Between the copper and the steel of a 460 V motor's stator, each of the twelve slots needs insulation that survives needle winding with 1.12 mm wire and then sits in resin at about 130 °C, or at up to 155 °C in an overload, where the winding's thermistors trip; that makes 48,000 pieces a year. The stack is 50.75 mm long; measured from its axis along a tooth's centreline, a slot runs from 37 to 57.5 mm between teeth 10.5 mm wide and 30° apart, with 0.8 mm corners, and opens to the bore through a 3.2 mm mouth behind whose tips a 0.8 mm thick wedge is pushed in later. At both ends the wire turns over insulating saddles 5 mm above the stack.

The piece has one section along its whole length, so a strip of laminate, polyester film between two layers of aramid paper, is cut on a steel-rule die and folded hot over a form. No mould is needed, and 0.3 mm of laminate takes little room from the copper.

The fold follows both tooth sides and the slot's bottom. It then turns 3 mm along the back of each tooth tip, which brings its edge level with the mouth. Without those lips the first turns could touch bare steel there, and the wedge would have nothing to lap over.

At 57.75 mm long it stands 3.5 mm out of each end of the stack. That lengthens the path from wire to steel, and stays 1.5 mm below the tops of the saddles. But these are only as wide as the teeth, so the laminate stands 0.3 mm proud of their sides and the taut wire bends over its edge. The end insulators' designer is therefore asked to make the saddles 0.3 mm wider on each side, 11.1 mm in all, from 3.7 mm above the stack upward. That leaves 0.2 mm over each end of the liner, enough for a stack that is one 0.35 mm sheet short. The rear insulator then goes on after the liners.

130 °C is the usual limit of polyester film. An overload can hold it 25 K above that without a trip, and for this plain polyester won't do. The laminate with aramid paper is of class F (155 °C), which reaches the thermistors' trip point but leaves nothing above it. Its ageing in the resin has to be tested.

The part in build123d (millimetres):

```python
"""Slot liner, folded from a class F laminate of aramid paper and polyester."""

from math import cos, radians, sin, tan
from build123d import *

DRAFT = 1.5
SHEET = 0.35
SHEETS = 145
STACK_L = SHEET * SHEETS
SLOTS = 12
TOOTH_W = 10.5
TOOTH_TIP = 37
TOOTH_ROOT = 57.5
SLOT_R = 0.8
LINER_T, LINER_LIP, LINER_OUT = 0.3, 3, 3.5


def polar(r, angle):
    return r * cos(radians(angle)), r * sin(radians(angle))


def turned(point, angle):
    """A corner (x, y) or (x, y, radius) turned about the axis."""
    c, s = polar(1, angle)
    return (point[0] * c - point[1] * s, point[0] * s + point[1] * c, *point[2:])


def outline(corners, plane=Plane.XY):
    """A sketch through corners (x, y) or (x, y, radius)."""
    points = [c[:2] for c in corners]
    area = sum(a[0] * b[1] - a[1] * b[0] for a, b in zip(points, points[1:] + points[:1]))
    with BuildSketch(plane) as sketch:
        Polygon(*(points if area > 0 else points[::-1]), align=None)
        for radius in sorted({c[2] for c in corners if len(c) > 2 and c[2]}):
            spots = [Vector(*c[:2]) for c in corners if len(c) > 2 and c[2] == radius]
            fillet([v for v in sketch.vertices() if any((Vector(v) - s).length < 1e-4 for s in spots)], radius)
    return sketch.sketch


def lean(height, angle=DRAFT):
    return height * tan(radians(angle))


def slot_edge(x, gap):
    """How far a tooth's side reaches at x, if a gap is left to its neighbour."""
    return lean(x, 180 / SLOTS) - gap / 2 / cos(radians(180 / SLOTS))


def across_slot(half):
    """Corners on one side of a slot, up to its middle, with their images on the other side."""
    return half + [turned((x, -y, r), 360 / SLOTS) for x, y, r in reversed(half[:-1])]


def liner_corners(inset):
    root, side, r = TOOTH_ROOT - inset, TOOTH_W / 2 + inset, SLOT_R - inset
    return across_slot([(TOOTH_TIP + inset, TOOTH_W / 2 + LINER_LIP, 0), (TOOTH_TIP + inset, side, r), (root, side, r), (root, slot_edge(root, 0), r)])


with BuildPart() as liner:
    extrude(outline(liner_corners(0) + liner_corners(LINER_T)[::-1]), amount=STACK_L + 2 * LINER_OUT)

result = liner.part
```
